- Covers a robot's shoulder motor, against knocks and splashes, and gives the shoulder its smooth outside.
- Datum: the motor's axis where it leaves an upright wall.
- Motor: 130 mm square to 10 mm from the wall, eight-sided and 129 mm across to 150 mm, then 80 mm across to 183 mm.
- Plugs stand on the motor's rear side, and their leads go down. The rear must stay open for them and for air.
- Under the motor is the casting's round foot, its rim 144 mm below the axis. Two parts of it stand higher, and the cover must clear them:
  - a rib 8 to 17 mm ahead of the axis, out to 80 mm from the wall, up to 80 mm below the axis
  - a raised piece of the rim, up to 15 mm ahead of the axis, out to 120 mm from the wall, up to 126 mm below the axis
- At the height of the axis the wall ends 87 mm ahead of it. Lower down its edge slants back, to 16 mm ahead at the foot's rim. From that edge forward a web closes the cover's back, set back 6 mm from the wall's face.
- Lugs on the wall's casting have M5 threads, 11 mm out from the wall:
  - one on top, in a face 84 mm above the axis, 5 mm behind it
  - two in front, in a face 127 mm ahead, 30 and 88 mm below the axis
- The lugs' faces lean 2° inward, away from the wall.
- It comes off sideways. 3,000 a year.

At 3,000 a year, a mould pays for a large curved shell that would be slow to form from sheet. ABS is tough enough for knocks, and coloured through, so scratches don't show a second colour.

The wall is 3 mm throughout. The shell's end stands 198 mm from the wall, which leaves 12 mm beyond the motor. The sides have 2° of draft, the same lean as the lugs, so the cover slides on sideways and beds flat under its three M5 screws. The screws have a dry nylon patch on their threads against loosening, as liquid threadlocker can crack ABS. The patch wears, so the screws are renewed after about five removals. The rim stops 0.5 mm short of the wall's face and can't rub. In front and below, where the web is set back, the gap is 6.5 mm. A splash from straight ahead that gets in there strikes the wall's edge, which stands 6 mm proud of the web, and drains below.

The rear and most of the underside are left open for plugs, leads and air, and to clear the foot's rib and raised rim. A tapered block on the mould's core forms this opening. Core and cavity shut on its flanks, which lean 3.5° so that they close without scraping. No sliding core is needed there. The screw holes run across the mould's opening direction, so they are drilled in a jig afterwards.

CAD program (FreeCAD, mm):

```python
"""Cover of the shoulder motor (J2).

X points forward, Y out from the wall, Z up. The motor's axis leaves the wall at (75, -28, 450).
"""

import math
import FreeCAD as App
import Part
from FreeCAD import Vector

DRAFT = 2
CLEARANCE = {5: 5.5}


def sin(degrees):
    return math.sin(math.radians(degrees))


def cos(degrees):
    return math.cos(math.radians(degrees))


def tan(degrees):
    return math.tan(math.radians(degrees))


def outline(corners, inset=0):
    """A wire in XY with its corners rounded, moved inwards by inset; the corners run counterclockwise."""
    spots, turns, edges = [Vector(*c[:2], 0) for c in corners], [], []
    for k, (corner, p) in enumerate(zip(corners, spots)):
        r = corner[2] if len(corner) > 2 else 0
        a = (spots[k - 1] - p).normalize()
        b = (spots[(k + 1) % len(spots)] - p).normalize()
        half = math.degrees(a.getAngle(b)) / 2
        middle = (a + b).normalize()
        inwards = inset if b.cross(a).z > 0 else -inset
        p = p + middle * (inwards / sin(half))
        if r:
            r -= inwards
            turns.append((p + a * (r / tan(half)), p + middle * (r / sin(half) - r), p + b * (r / tan(half))))
        else:
            turns.append((p,))
    for turn, following in zip(turns, [*turns[1:], turns[0]]):
        if len(turn) > 1:
            edges.append(Part.Arc(*turn).toShape())
        edges.append(Part.LineSegment(turn[-1], following[0]).toShape())
    return Part.Wire(edges)


def pad(y, corners, height, draft, inset=0):
    """Extrudes an outline of points (x, z) from y along +Y, with draft."""
    start = outline(corners, inset)
    end = outline(corners, inset + height * tan(draft))
    end.translate(Vector(0, 0, -height))
    prism = Part.makeLoft([start, end], True, True)
    prism.Placement = App.Placement(Vector(0, y, 0), App.Rotation(Vector(1, 0, 0), 90))
    return prism


WALL_FRONT_Y = -28
WALL_MIDDLE_Y = -46
COVER_WALL, SHUT_OFF = 3, 3.5  # where cavity and core shut on each other, an edge leans so many degrees
J2_COVER_OUTLINE = [(-84, 308, 40), (206, 308, 40), (206, 468, 80), (136, 538, 70), (-84, 538, 100)]
J2_COVER_PLAN = [(-150, -60), (215, -60), (215, 60), (186, 170, 80), (10, 170, 40), (-150, -10)]
J2_COVER_WINDOW = [(-160, 250, 15), (159, 250, 15), (27, 394, 40), (27, 519, 36), (-160, 519, 15)]
J2_COVER_RIM_Y = WALL_FRONT_Y + 0.5
# These screws have a dry nylon patch: liquid threadlocker can crack ABS
BOLT_Y = WALL_MIDDLE_Y + 29 * cos(DRAFT)
J2_COVER_BOLTS = [  # seat on the outside, direction outwards
    (Vector(70, BOLT_Y, 538 - 29 * sin(DRAFT)), Vector(0, sin(DRAFT), cos(DRAFT))),
    *[(Vector(206 - 29 * sin(DRAFT), BOLT_Y, z), Vector(cos(DRAFT), sin(DRAFT), 0)) for z in (362, 420)],
]


def j2_cover_body(wall=0):
    """The shoulder cover's outside, or with a wall the room in it."""
    prism = pad(WALL_MIDDLE_Y, J2_COVER_OUTLINE, 240, DRAFT, wall)
    plan = Part.Face(outline(J2_COVER_PLAN, wall)).extrude(Vector(0, 0, 600))
    body = prism.common(plan).removeSplitter()
    # The long upright lines are where the plan's roundings run out
    edges = [e for e in body.Edges if e.BoundBox.YMin > 0
             and not (isinstance(e.Curve, Part.Line) and e.BoundBox.ZLength > 120)]
    return body.makeFillet(20 - wall, edges)


def j2_cover_opening():
    behind = Part.makeBox(500, 60, 450, Vector(-200, J2_COVER_RIM_Y - 60, 200))
    window = pad(J2_COVER_RIM_Y, J2_COVER_WINDOW, 210, SHUT_OFF)
    return behind.fuse(window)


part = j2_cover_body()
part = part.cut(j2_cover_opening())
part = part.cut(j2_cover_body(COVER_WALL))
for seat, outwards in J2_COVER_BOLTS:
    part = part.cut(Part.makeCylinder(CLEARANCE[5] / 2, COVER_WALL + 1.5, seat + outwards, outwards * -1))

result = part
Part.show(result)
```
